- Clean-water tank of a floor-cleaning robot; at least 11 litres at the filled alarm, 242 above its seat.
- Datum: middle of the seat; x right, y forward. Millimetres.
- Shelf below: 4 thick, with a 48.4 hole at (-140, 0), where the water should collect. It must also keep the tank from sliding.
- Frame above: underside at 277. A foam ring, squeezed to 4, seals on the tank's roof round a 96 opening in the middle.
- Free space: x ±192, y from -85 to +87. An upright pipe, 25 across, stands at (-174, -83).
- Filler neck: spigot 70, in the middle of the roof.
- Outlet pipe: 12, at the low point. Level switch: M10, through the floor at (0, 14); the shelf has a 22 hole there, for its nut.
- No pressure but the water's own. Detergent, 5 to 40 °C.
- 200 a year.

A closed vessel of this size at 200 a year suits rotational moulding: the mould is cheap, there is no seam to leak, and HDPE stands detergent and can be welded to neck and pipe.

The tank is 368 × 162 × 273 mm with 4 mm walls. That height leaves exactly the 4 mm for the squeezed foam. Up to the alarm it holds 0.052 m² × 0.238 m = 12 litres. The sides widen by 3 mm toward mid-height, where the mould parts, so both halves release.

Corners of 40 mm radius let the upright pipe pass; a square corner would hit it. The other edges are rounded to 14 mm, which helps the powder flow and leaves few places for dirt.

A tapered sump, 48 mm across and 9 mm deep, drops into the shelf's hole. It drains the last water and locates the tank. The openings are routed after moulding.

The model, in build123d:

```python
"""Clean tank."""

import functools
from build123d import *

SHOULDER = 622
SHELF_Z = 339
SHELF_T = 4
TOP_T = 2
TOP_Z = SHOULDER - TOP_T
TANK_W = 368
TANK_D = 162
TANK_R = 14
TANK_CORNER = 40
CLEAN_WALL = 4
PAD_SET = 4
TANK_Z, TANK_TOP = SHELF_Z + SHELF_T, TOP_Z - PAD_SET
TANK_H = TANK_TOP - TANK_Z
SUMP_X, SUMP_D, SUMP_DEEP = 140, (48, 42), 9
FILLER_D = 70
OUTLET_D = 12
EMPTY_AT = (0, -14)
LEVEL_THREAD = 10
DOWN = (Align.CENTER, Align.CENTER, Align.MAX)
SIDES = (-1, 1)


def pillow(z, half_w, half_l, side_crown, end_crown, corner):
    """A level outline with four crowned sides and round corners."""
    x, y = half_w - side_crown, half_l - end_crown
    with BuildSketch(Plane.XY.offset(z)) as outline:
        with BuildLine():
            for k in SIDES:
                ThreePointArc((k * x, -k * y), (k * half_w, 0), (k * x, k * y))
                ThreePointArc((k * x, k * y), (0, k * half_l), (-k * x, k * y))
        make_face()
        fillet(outline.vertices(), corner)
    return outline.sketch


@functools.cache
def tank_form(wall):
    """The mould parts at half height. Origin under the middle of the floor, but turned half round from the brief's datum: here the sump lies at +x and the switch's hole at -y."""
    rows = [pillow(z, TANK_W / 2 - back - wall, TANK_D / 2 - back - wall, 1.5, 4, TANK_CORNER - wall) for z, back in ((wall, 3), (TANK_H / 2, 0), (TANK_H - wall, 3))]
    with BuildPart() as body:
        loft(rows, ruled=True)
        fillet(body.edges().group_by(Axis.Z)[0] + body.edges().group_by(Axis.Z)[-1], TANK_R - wall)
        with Locations((SUMP_X, 0, wall)):
            Cone(SUMP_D[1] / 2 - 0.75 * wall, SUMP_D[0] / 2 - 0.75 * wall, SUMP_DEEP, align=DOWN)  # the sump, which also locates the tank
        fillet(body.edges().group_by(Axis.Z)[0], 6 - wall)
    return body.part


def clean_holes():
    with BuildSketch(Plane.XY.offset(TANK_H)) as roof:
        Circle(FILLER_D / 2 + 0.05)
    with BuildSketch() as floor:
        with Locations((SUMP_X, 0)):
            Circle(OUTLET_D / 2 + 0.05)
        with Locations(EMPTY_AT):
            Circle(LEVEL_THREAD / 2 + 0.2)
    return roof.sketch, floor.sketch


def tank(wall, roof, floor):
    with BuildPart() as vessel:
        add(tank_form(0))
        add(tank_form(wall), mode=Mode.SUBTRACT)
        extrude(roof, -8, mode=Mode.SUBTRACT)
        extrude(floor, 12, both=True, mode=Mode.SUBTRACT)
    return vessel.part


result = tank(CLEAN_WALL, *clean_holes())
```
